A bimetal thermostat switches a 230 V heater, and this is the stationary half of its contact pair. It has to carry 2.1 A, and about 11 A for a few seconds when the heater starts cold, then break the circuit cleanly, over and over, without attention.

It is fixed in a brass arm 2 mm thick, in a 2.0 mm hole. Take the arm's upper face at that hole as datum. The moving contact is 3.5 mm across. It closes at 1.0 mm above the datum and snaps open by 0.6 mm, swinging about an axis 54 mm away, so it lands very slightly tilted. A 4 mm steel screw with a magnet above it is centred 5.1 mm from the hole. Below the arm, 3.9 mm is free.

Cabinet air between -45 and +70 °C passes over it, sometimes damp. Plan for 20,000 a year.

The joint must stay low in resistance through years of small arcs in damp air. Fine silver does that, and it is soft enough to head cold from wire and rivet straight into the arm, with no solder or separate fastener.

The head is 3.5 mm across, to match the moving contact, and 1 mm high, which puts its face at the closing height. It stays 1.35 mm clear of the steel screw beside it. Forming it takes about 3 mm of 2 mm wire, or 1.5 diameters, short enough to upset without buckling. The rim is rounded by 0.4 mm, so the tilted moving contact does not land on a sharp edge.

The 2 mm shank fills the hole through the 2 mm arm. It carries 2.1 / 3.14 = 0.7 A/mm², and 3.5 A/mm² at a cold start. Below the arm, the end is spread to 3 mm across and 0.6 mm high, which locks the contact.

The part in build123d (millimetres):

```python
"""Fixed contact."""

from build123d import *

LENGTH = 160
WALL = 2.5
CONTACT_D = 3.5
CONTACT_H = 1
TAIL_D = 3
TAIL_H = 0.6
ARM_T = 2
EYE_D = 2


def pad(size, start, end, at=((0, 0),), draft=0, r=0, root=0, axis="z", mode=Mode.ADD):
    """Bosses or pockets along z or y, narrowing by their draft from start to end. size: a diameter, two sides or a sketch; root: the fillet round the foot."""
    with BuildPart() as one:
        with BuildSketch():
            if isinstance(size, Sketch):
                add(size)
            elif isinstance(size, tuple):
                RectangleRounded(*size, r) if r else Rectangle(*size)
            else:
                Circle(size / 2)
        extrude(amount=abs(end - start), taper=draft)
        if root:
            Box(LENGTH, LENGTH, WALL, align=(Align.CENTER, Align.CENTER, Align.MAX))
            fillet(one.faces().filter_by(Plane.XY).sort_by(Axis.Z)[1].inner_wires().edges(), root)
            split(bisect_by=Plane.XY)
    way = end - start
    planes = [Plane((u, v, start), (1, 0, 0), (0, 0, way)) if axis == "z" else Plane((u, start, v), (1, 0, 0), (0, way, 0)) for u, v in at]
    add([plane * one.part for plane in planes], mode=mode)


grip = ARM_T

with BuildPart() as rivet:
    pad(CONTACT_D, 0, CONTACT_H)
    fillet(rivet.edges().sort_by(Axis.Z)[-1], 0.4)
    pad(EYE_D, 0, -grip)
    pad(TAIL_D, -grip, -grip - TAIL_H)

result = rivet.part
```
